The lower half of a robot's hand coupling needs its base plate: it carries a floating spigot, and the robot's half is clamped onto its top face. Heights are from that face, downward.

- Robot's half: 160 mm across, pressed on with 2,600 N.
- Spigot: 79.9 mm across, its underside at 6 mm when released. Locking lifts it 0.3 mm.
- An M8 × 25 screw on the axis holds the spigot down through springs and takes the 2,600 N. Its tip is at 18.15 mm.
- A 4 mm pin, 20 mm from the axis at 90°, reaches from 0 to 12 mm and keeps the spigot from turning.
- Two 8 mm pins, 30 mm long, at 90° and 260° on a 125 mm circle, stand 8 mm up into the robot's half and reach the frame below.
- Frame: 4 mm sheet with a 60 mm centre hole. Four M8 × 20 screws come up through it on the 125 mm circle, at 45°.

It is carried by hand. 50 a year.

The plate closes the clamping loop: the centre screw pulls up on it, and the robot's half pushes down on its rim. It must be stiff, yet light.

I make it 18 mm thick, turned from a 6061-T6 slug, with an 80 mm seat sunk 6 mm into the top. The seat centres the spigot with 0.1 mm of play and leaves a 12 mm floor. The centre screw's thread uses all of it: 2,600 N over half of π × 8 × 12 mm is about 17 MPa. The screw's tip stands out by 0.15 mm, into the frame's centre hole.

The frame's M8 screws enter by 16 mm, into threads that go right through. So do the holes for the two 8 mm pins, reamed 0.02 mm under size: the pins sit tight over the full thickness, and their lower ends place the plate on the frame. The 4 mm pin is pressed into the floor of the seat.

The part in CadQuery (millimetres):

```python
"""Base spigot plate."""

import math
import cadquery as cq

PRESS = 0.02  # a dowel reamer is so much under its pin
LEAD = 0.5  # lead-in chamfer

# z = 0 is where the halves meet
D = 160
PLATE = 18  # the spigot plate's thickness
SPIGOT = 80  # outside
SEAT = 6  # depth of the spigot's seat in its plate
DRAW_SCREW = 8  # it sets the springs' height
SPIGOT_PIN = (4, 20)  # diameter, radius; it keeps the spigot's slots in line with the bolt
CIRCLE = 125  # of the screws
SCREWS = 8  # the spigot's thread
INDEX_PIN = 8  # diameter
INDEX_ANGLES = (90, 260)


def polar(radius, angle):
    return radius * math.cos(math.radians(angle)), radius * math.sin(math.radians(angle))


def make_spigot_plate():
    plate = (
        cq.Workplane("XY")
        .circle(D / 2)
        .extrude(-PLATE)
        .edges("%CIRCLE")
        .chamfer(LEAD)
        .faces(">Z")
        .workplane(origin=(0, 0, 0))
        .hole(SPIGOT, SEAT)
        .faces(">Z")
        .edges(cq.selectors.RadiusNthSelector(0))
        .chamfer(LEAD)
    )
    return (
        plate.faces(">Z")
        .workplane(origin=(0, 0, 0))
        .pushPoints([(0, 0)])
        .hole(DRAW_SCREW)
        .polarArray(CIRCLE / 2, 45, 360, 4)
        .hole(SCREWS)
        .pushPoints([polar(CIRCLE / 2, angle) for angle in INDEX_ANGLES])
        .hole(INDEX_PIN - PRESS)
        .pushPoints([(0, SPIGOT_PIN[1])])
        .hole(SPIGOT_PIN[0] - PRESS)
    )


result = make_spigot_plate()
```
